When a floor scrubber is wheeled away, its rear must be held up so that its wiping blades clear the floor. Design the folding leg that does this.

- Datum: a fixed 5 mm hinge pin, level and running fore and aft, 51 mm above the floor at work.
- The pin is held by two lugs whose inner faces are 29 mm apart. A rubber ring of 1.5 mm cord goes on the pin at one side, to hold the leg where it is put.
- The machine's flat underside lies 10 mm above the pin. The leg folds up against it.
- It carries a wheel 36 mm across and 13 mm wide over its hub, on a 5 mm axle. Folded down, the wheel rolls fore and aft.
- Folded down, it lifts the rear by at least 5 mm and must not fold up under 250 N.
- Wet floors. 12,000 a year.

Under a load straight down, the leg locks by shape, with no catch. It swings 97°, so it stands 7° past upright and rests on a flat heel against the machine's underside. The tilted wheel touches the floor with its lower edge, about 3 mm beyond the pin, so the 250 N presses the heel home.

Sideways the heel alone does not hold. When the machine turns, the wheel scrubs, and at a friction of 0.3 the floor drags it with 75 N. Toward the folded side, 250 × 3.3 / 57.7 = 14 N would be enough to tip the leg off its heel and fold it up. So a lock pin holds it down: 4 mm stainless steel, parallel to the hinge pin and 8 mm from it along the lowered leg, through a 9 mm boss in the hinge block and through both lugs. The lock pin takes (75 × 57.7 − 250 × 3.3) / 8 = 438 N. It is put in before the machine is wheeled away and drawn to fold the leg; a spring clip keeps it in, and a short cord keeps it on the machine.

I ask the designer of the lugs to let them reach 13 mm below the hinge pin, each with a 4.2 mm hole for the lock pin, 7.9 mm below the hinge pin and 1 mm beyond it, on the side to which the lowered leg leans.

Both resting flats lie 10 mm from the pin, and the corner between them is an arc about the pin, so the leg turns freely under the flat.

The axle is 40 mm from the pin. Folded down, the wheel reaches 40 × cos 7° + 18 = 57.7 mm below the pin, a lift of 6.7 mm.

I mould it in PA6-GF30, on its side. Two 3 mm arms, 14 mm apart, hold the wheel. The hinge block is hollowed from both sides to a 3 mm web, with a boss round each of the two pins. The leg is 28 mm wide, which leaves 1 mm to squeeze the rubber ring. The hinge pin's hole is reamed to 5.05 mm to turn, the axle holes to 4.95 mm to grip. The lock pin's hole is drilled to 4.2 mm, so that the pin slides in and the heel still carries the weight.

The model, in build123d:

```python
"""Support leg."""

import math
from functools import cache
from build123d import *

DRAFT = 1.0
BASE_Z = 61
LEG_Z = 51
LEG_L = 40
LEG_W = 28
LEG_SWING = 97
LOCK_X, LOCK_BOSS_D = 8, 9  # the lock pin's distance from the hinge pin, and its boss


def tan(angle):
    return math.tan(math.radians(angle))


def border(corners, inset=0.0):
    """The lines and arcs through corners (x, y) or (x, y, radius), moved inward by inset."""
    points = [Vector(c[0], c[1]) for c in corners]
    hand = math.copysign(1, sum(a.cross(b).Z for a, b in zip(points, points[1:] + points[:1])))
    runs = []
    for k, (corner, p) in enumerate(zip(corners, points)):
        before, after = (p - points[k - 1]).normalized(), (points[(k + 1) % len(points)] - p).normalized()
        inward = Vector(0, 0, hand).cross(before + after) / (1 + before.dot(after))
        p, turn = p + inward * inset, math.atan2(before.cross(after).Z, before.dot(after))
        if len(corner) < 3 or not corner[2]:
            runs.append([p])
            continue
        r = max(corner[2] - inset * math.copysign(1, turn * hand), 0.3)
        leg, rise = r * math.tan(abs(turn) / 2), r / math.cos(turn / 2) - r
        runs.append([p - before * leg, p + (after - before).normalized() * rise, p + after * leg])
    edges = []
    for run, following in zip(runs, runs[1:] + runs[:1]):
        if len(run) == 3:
            edges.append(Edge.make_three_point_arc(*run))
        if (following[0] - run[-1]).length > 1e-6:
            edges.append(Edge.make_line(run[-1], following[0]))
    return edges


def outline(corners, inset=0.0):
    return Wire(border(corners, inset))


def level(on, depth):
    """The sketch plane square to "x" (y, z), "y" (x, z) or "z" (x, y), at that depth."""
    return {"x": Plane.YZ.offset(depth), "y": Plane.XZ.offset(-depth), "z": Plane.XY.offset(depth)}[on].location


def tiers(corners, levels, on="z"):
    """An outline lofted through (depth, inset) levels."""
    rings = [[e.moved(level(on, depth)) for e in border(corners, inset)] for depth, inset in levels]
    faces = [Face(Wire(rings[0])), Face(Wire(rings[-1]))]
    for lower, upper in zip(rings, rings[1:]):
        for a, b in zip(lower, upper):
            faces += [Face(Wire.make_polygon([a @ 0, a @ 1, b @ 1, b @ 0]))] if a.geom_type == GeomType.LINE else Shell.make_loft([Wire([a]), Wire([b])], ruled=True).faces()
    return Solid(Shell(faces)).fix()


def prism(corners, start, end, on="z", draft=DRAFT, inset=0.0):
    """An extrusion that narrows by its draft from start to end."""
    if not draft:
        return Solid.extrude(Face(level(on, start) * outline(corners, inset)), Vector(**{on.upper(): end - start}))
    return tiers(corners, [(start, inset), (end, inset + abs(end - start) * tan(draft))], on)


def turned(profile, at=(0, 0), on="z", sweep=360):
    """A profile of (radius, depth) corners, revolved about the axis through at."""
    flip = -1 if on == "y" else 1
    section = Face(Plane.XZ.location * outline([(p[0], flip * p[1], *p[2:]) for p in profile]))
    return Solid.revolve(section, sweep, Axis.Z).moved(level(on, 0) * Pos(*at))


def cone(d, start, end, at=(0, 0), on="z", draft=DRAFT):
    """A boss or core pin, d across at start."""
    return turned([(0, start), (d / 2, start), (d / 2 - abs(end - start) * tan(draft), end), (0, end)], at, on)


def pad(*solids):
    add(list(solids))


def cut(*solids):
    add(list(solids), mode=Mode.SUBTRACT)


def edges_at(shape, depth, on="z"):
    """The edges that lie in one level."""
    return [e for e in shape.edges() if all(abs([*(e @ t)]["xyz".index(on)] - depth) < 1e-3 for t in (0, 0.3, 0.6, 1))]


def eased(solid, depth, radius, on="z"):
    """The solid with the edges of one level rounded."""
    return solid.fillet(radius, edges_at(solid, depth, on))


def aimed(at, way):
    """A place whose z axis points along way."""
    return Plane(origin=at, z_dir=way).location


def hole(at, along, d, depth, **more):
    """A drilled hole; more: tap, tap_depth, ream, countersink."""
    return dict(at=list(at), along=list(along), d=d, depth=depth, **more)


def drill(holes):
    """Cuts drilled, reamed, tapped and countersunk holes, with the drill's point."""
    tools = []
    for h in holes:
        r, wide = h["d"] / 2, h.get("tap", h.get("ream", h["d"])) / 2
        reach = h.get("tap_depth", h["depth"] - 0.5)
        mouth = [(h["countersink"] / 2, -1), (h["countersink"] / 2, 0), (wide, h["countersink"] / 2 - wide)] if "countersink" in h else [(wide, -1)]
        step = [(wide, reach), (r, reach)] if wide > r else []
        tools.append(aimed(h["at"], h["along"]) * turned([(0, -1), *mouth, *step, (r, h["depth"]), (0, h["depth"] + 0.6 * r)]))
    cut(*tools)


SIDES = (1, -1)
UP = (0, 0, 1)
LEG_HOLES = [hole((0, -LEG_W / 2, 0), (0, 1, 0), 4.8, LEG_W + 2, ream=5.05), hole((LEG_L, 0, LEG_Z - BASE_Z), UP, 4.8, 22, ream=4.95),
             hole((LOCK_X, -LEG_W / 2, 0), (0, 1, 0), 4.2, LEG_W + 2)]  # for the lock pin of 4


@cache
def leg_moulding():
    """The drive support: a fork that folds down past centre, onto its heel, and holds the squeegee off the floor."""
    r, low, high = BASE_Z - LEG_Z, tan(90 - LEG_SWING / 2), tan(LEG_SWING / 2)
    side = [(-r * low, -r, 0.5), (LEG_L + 8, -r, 1), (LEG_L + 8, 3 - r), (14, 3 - r, 2), (14, r - 3, 2), (LEG_L + 8, r - 3), (LEG_L + 8, r, 1), (-r * high, r, r)]
    with BuildPart() as leg:
        for s in SIDES:
            pad(prism(side, 0, s * LEG_W / 2, "y", 0.5))
            pocket = prism([((3 - r) * low, 3 - r, 1.5), (11, 3 - r, 1.5), (11, r - 3, 1.5), ((3 - r) * high, r - 3, r - 3)], s * LEG_W / 2, s * 1.5, "y", 0.5)
            cut(eased(pocket - cone(9.6, 0, s * LEG_W / 2, on="y", draft=0.7), s * 1.5, 1, "y"))
            pad(cone(LOCK_BOSS_D, s, s * LEG_W / 2, (LOCK_X, 0), "y", 0.7))  # takes the lock pin, which keeps a sideways drag from folding the leg
            cut(cone(4.6, s * LEG_W / 2, 0, on="y", draft=0.7), cone(3.8, s * LEG_W / 2, 0, (LOCK_X, 0), "y", 0.7))
    return leg.part


@cache
def make_support_leg():
    with BuildPart() as leg:
        add(leg_moulding())
        drill(LEG_HOLES)
    return leg.part


result = make_support_leg()
```
